This is the back of a robot's left hand: it covers the servos and shields the knuckles from knocks. Datum: centre of the wrist's mounting face; x toward the thumb side, y toward the back of the hand, z toward the arm, in mm.

- The palm half meets it at y 0. The outline there is 52 wide at the wrist, 75 at z -55 and 77 at z -82.
- Inside, a metal frame has its rear face at y 9. M3 screws come through it from the palm at x 0, z -29.5 and -56, and stick out about 3. Small screw heads stand 2 proud of the frame down to z -89.
- Knuckle axes: x 27, 9, -9 and -27 at z -102, -105, -101 and -93. The fingers have an 8.3 radius there and bend toward the palm only.
- The thumb's root turns at z -40 from x 18 outward, 16 broad. It is 16 thick too, turns about the line x 18, y 0, and always points 35 to 95° from the x axis toward the palm.
- 1,000 a year.

Because the fingers bend only toward the palm, the cover can run on over the knuckles as a hood. Its end is an arc, at z -108 in the middle and -103 at x 27 and -27, which is past all four axes at the middle of each finger. But the outer 5 mm of the index knuckle, from x 30 to 35, lies bare at its axis, so that corner is not shielded from knocks as the brief asks. The arc must be made flatter, 6 mm deep instead of 16; at x 35 it then ends at about z -104, past the axis. The hood's inside is cut back to y 9, which clears the fingers' 8.3 mm radius.

The screws come from the palm side, so the back stays free of holes. Two 8 mm bosses stand on the frame and hold brass M3 inserts. They outlast threads cut in the plastic when the cover is taken off for repairs.

I mould it in PC-ABS with a 2 mm wall, drawn straight backward. The back slopes from 26 mm high at the wrist to under 14 mm at the knuckles, and still passes over the frame's screw heads. A notch 18 mm broad in the thumb-side edge clears the thumb's root by 1 mm on each side. It need reach only to y 3, as the root passes the wall below y 1 even at 35°.

The part in CadQuery (millimetres):

```python
"""Hand cover left. Its end is a hood over the knuckles."""

import math
import cadquery as cq

BOTH = (1, -1)
T3 = 3.04
ARM_WALL = 2
SEAM = 0.3  # gap between the two halves; each stands back by half of it


def section(z, x0, x1, y0, y1, above, below, mid, slope):
    """A superellipse across Z, widest at mid; both halves lean in from there by slope, the draft."""
    x, half, edges = (x0 + x1) / 2, (x1 - x0) / 2, []
    turns = [k * math.pi / 200 for k in range(201)]
    for high, power in ((y1 - mid, above), (y0 - mid, below)):
        lean = min(slope * abs(high), 0.6 * half)
        rise = [math.sin(t) ** (2 / power) if 0 < k < 200 else 0 for k, t in enumerate(turns)]
        across = [math.copysign(abs(math.cos(t)) ** (2 / power), math.cos(t)) for t in turns]
        fine = [complex(x + (half - lean * r) * a, mid + high * r) for a, r in zip(across, rise)]
        run = [0]
        for a, b in zip(fine, fine[1:]):
            run.append(run[-1] + abs(b - a))
        between = []
        for k in range(1, 12):
            s = run[-1] * k / 12
            i = sum(r <= s for r in run) - 1
            between.append(fine[i] + (fine[i + 1] - fine[i]) * (s - run[i]) / (run[i + 1] - run[i]))
        points = [cq.Vector(p.real, p.imag, z) for p in (fine[0], *between, fine[-1])]
        ways = [cq.Vector(-lean, way * high, 0).normalized() * (run[-1] / 12) for way in BOTH]
        edges.append(cq.Edge.makeSpline(points, tangents=ways, parameters=list(range(13)), scale=False))
    return cq.Wire.assembleEdges(edges)


def crown(row, depth, full):
    """Rows that close the end over depth; full is 2 for a dome, and more for a drum with a rounded rim."""
    z, x0, x1, y0, y1, above, below, mid = row
    x, out = (x0 + x1) / 2, []
    for f in (1, 0.99, 0.97, 0.93, 0.87, 0.8, 0.7, 0.6, 0.5, 0.4, 0.3, 0.2, 0.1):
        up = math.sqrt(1 - f * f)
        g = (1 - up**full) ** (1 / full)
        sizes = (x + (x0 - x) * f, x + (x1 - x) * f, mid + (y0 - mid) * g, mid + (y1 - mid) * g)
        out.append((z - depth * (1 - up), *sizes, above, below, mid))
    return out


def even(rows, count=22):
    """Rows at even steps, on curves that pass through the given ones and never overshoot them."""
    pairs = list(zip(rows, rows[1:]))
    steps = [math.hypot(b[0] - a[0], max(abs(v - u) for u, v in zip(a[1:5], b[1:5]))) for a, b in pairs]
    rates = [[(v - u) / h for u, v in zip(a, b)] for (a, b), h in zip(pairs, steps)]
    inner = [[2 * p * q / (p + q) if p * q > 0 else 0 for p, q in zip(a, b)] for a, b in zip(rates, rates[1:])]
    slopes, out = [rates[0], *inner, rates[-1]], []
    for i in range(count):
        s, k = i * sum(steps) / (count - 1), 0
        while k < len(steps) - 1 and s > steps[k]:
            s, k = s - steps[k], k + 1
        t, h = s / steps[k], steps[k]
        weights = ((1 + 2 * t) * (1 - t) ** 2, t * t * (3 - 2 * t), t * (1 - t) ** 2 * h, t * t * (t - 1) * h)
        out.append([sum(w * v for w, v in zip(weights, values)) for values in zip(*pairs[k], slopes[k], slopes[k + 1])])
    return out


def skin(rows, wall, end, draft=1.5):
    """A smooth solid through rows (height, across from, to, deep from, to, fullness above, below, widest line).

    With wall, the room inside it. end = (depth, fullness) closes the last row; the first is open.
    """
    way, inset = math.copysign(1, rows[-1][0] - rows[0][0]), []
    for k, r in enumerate(rows):
        a, b = rows[max(k - 1, 0)], rows[min(k + 1, len(rows) - 1)]
        sizes = [r[i] + wall * math.hypot(1, (b[i] - a[i]) / (b[0] - a[0])) * (1 if i % 2 else -1) for i in range(1, 5)]
        inset.append([r[0], *sizes, *r[5:]])
    inset[0][0] -= way * bool(wall)
    inset[-1][0] -= way * wall
    laid = even(inset[:-1] + crown(inset[-1], way * (end[0] - wall), end[1]))
    wires = []
    for k, r in enumerate(laid):
        a, b = laid[max(k - 1, 0)], laid[min(k + 1, len(laid) - 1)]
        steep = min(math.hypot(1, max(abs(b[1] - a[1]), abs(b[2] - a[2])) / (b[0] - a[0])), 4)
        wires.append(section(*r, math.tan(math.radians(draft)) * steep))
    return cq.Workplane(obj=cq.Solid.makeLoft(wires))


PALM_ROWS = ((-0.5, -26, 26, -26, 26, 2, 2, 0), (-14, -27.5, 27.5, -23.5, 25.4, 2.2, 2.2, 0), (-32, -33, 33, -15, 22, 2.7, 3, 0),
             (-55, -37.5, 37.5, -11.5, 19, 3.4, 4, 0), (-82, -38.5, 38.5, -10.5, 15.5, 4.4, 4.6, 0), (-109, -38, 38, -10, 13.6, 4.6, 4.6, 0))
KNUCKLE_ARC = (16, 4)
FINGERS = {  # knuckle x and z
    "index finger": (27, -102),
    "middle finger": (9, -105),
    "ring finger": (-9, -101),
    "little finger": (-27, -93),
}
THUMB_AT = (18, 0, -40)
JOINT_ROOM = 9
SERVO_BODY = (9, 12)
PALM_Y = SERVO_BODY[1] / 2


def hand_form(wall=0):
    return skin(PALM_ROWS, wall, KNUCKLE_ARC)


def finger_room(a, b):
    """Where the four fingers turn."""
    steps = [(x + u, z + JOINT_ROOM) for x, z in FINGERS.values() for u in (9, -9)]
    corners = [(60, -130), (60, steps[0][1]), *steps[1:-1], (-60, steps[-1][1]), (-60, -130)]
    return cq.Workplane("XZ", origin=(0, a, 0)).polyline(corners).close().extrude(a - b)


def insert_boss(z):
    """A boss on the inside of the cover, bored for a brass insert."""
    lean = math.tan(math.radians(0.7))
    profile = [(2, 0), (4, 0), (4 + 60 * lean, 60), (2 - 57 * lean, 60), (2, 3)]
    return (
        cq.Workplane("XY", origin=(0, PALM_Y + T3, z))
        .polyline(profile)
        .close()
        .revolve(360, (0, 0), (0, 1))
    )


thumb = (
    cq.Workplane("XZ", origin=(0, 3, 0))
    .center(THUMB_AT[0] + 20, THUMB_AT[2])
    .rect(40, 18)
    .extrude(4, taper=-1)
)

room = hand_form(ARM_WALL)
for z in (-29.5, -56):
    room = room.cut(insert_boss(z), clean=False)

below = cq.Workplane("XZ", origin=(0, SEAM / 2, 0)).rect(300, 400).extrude(100)

result = (
    hand_form()
    .cut(below, clean=False)
    .cut(thumb, clean=False)
    .cut(finger_room(-1, JOINT_ROOM), clean=False)
    .cut(room, clean=False)
)
```
